- Job: hold an emergency stop button at the loading end of a conveyor.
- It is welded upright on top of a 40 mm wide steel rail. The rail's top is the datum.
- The button's box is 68 x 68 mm, with its centre 185 mm above the rail. Four M4 screws hold it, 40 mm apart across and 54 mm apart in height.
- Guards on both sides leave 330 mm of free width.
- An operator may hit the button with 150 N, square to the box.
- Painted with the frame; 40 a year.

A blow of 150 N at 185 mm bends the foot with 27.8 N m. A plate 80 mm wide and 5 mm thick has a section modulus of 333 mm³ there, so it sees 83 MPa, about a third of the yield of S235. Five millimetres also give M4 about seven turns of thread, so the box needs no nuts behind it.

The plate is laser cut, 80 x 225 mm, which leaves 6 mm beside and above the box. The four holes are drilled and tapped. The upper corners are rounded to 6 mm because people reach here in a hurry; the lower edge stays square for the weld.

The model, in build123d:

```python
"""Stop plate. It stands on y = 0."""

from build123d import *

TUBE = 70
RIM_Z, DECK_T = 960, 2
BEAM_H = 160
BEAM_Z = RIM_Z - DECK_T - TUBE  # top of the beams
CABINET_Z = 65
CABINET_H = BEAM_Z - BEAM_H - CABINET_Z
STOP_HOLES = (40, 54)
STOP_PLATE = (80, 225, 5)
STOP_Z = 913


def corners(w, h):
    return [(i * w / 2, j * h / 2) for i in (-1, 1) for j in (-1, 1)]


def pierce(holes):
    """Takes holes (x, y, diameter) out of the present sketch; a fourth number makes a slot that much longer along y."""
    for x, y, d, *longer in holes:
        with Locations((x, y)):
            SlotCenterToCenter(*longer, d, rotation=90, mode=Mode.SUBTRACT) if longer else Circle(d / 2, mode=Mode.SUBTRACT)


def sized(points, *size, about=(0, 0)):
    return [(about[0] + u, about[1] + v, *size) for u, v in points]


with BuildPart() as part:
    with BuildSketch():
        Rectangle(*STOP_PLATE[:2], align=(Align.CENTER, Align.MIN))
        fillet(vertices().group_by(Axis.Y)[-1], 6)
        pierce(sized(corners(*STOP_HOLES), 4, about=(0, STOP_Z - CABINET_Z - CABINET_H)))
    extrude(amount=STOP_PLATE[2])

result = part.part
```
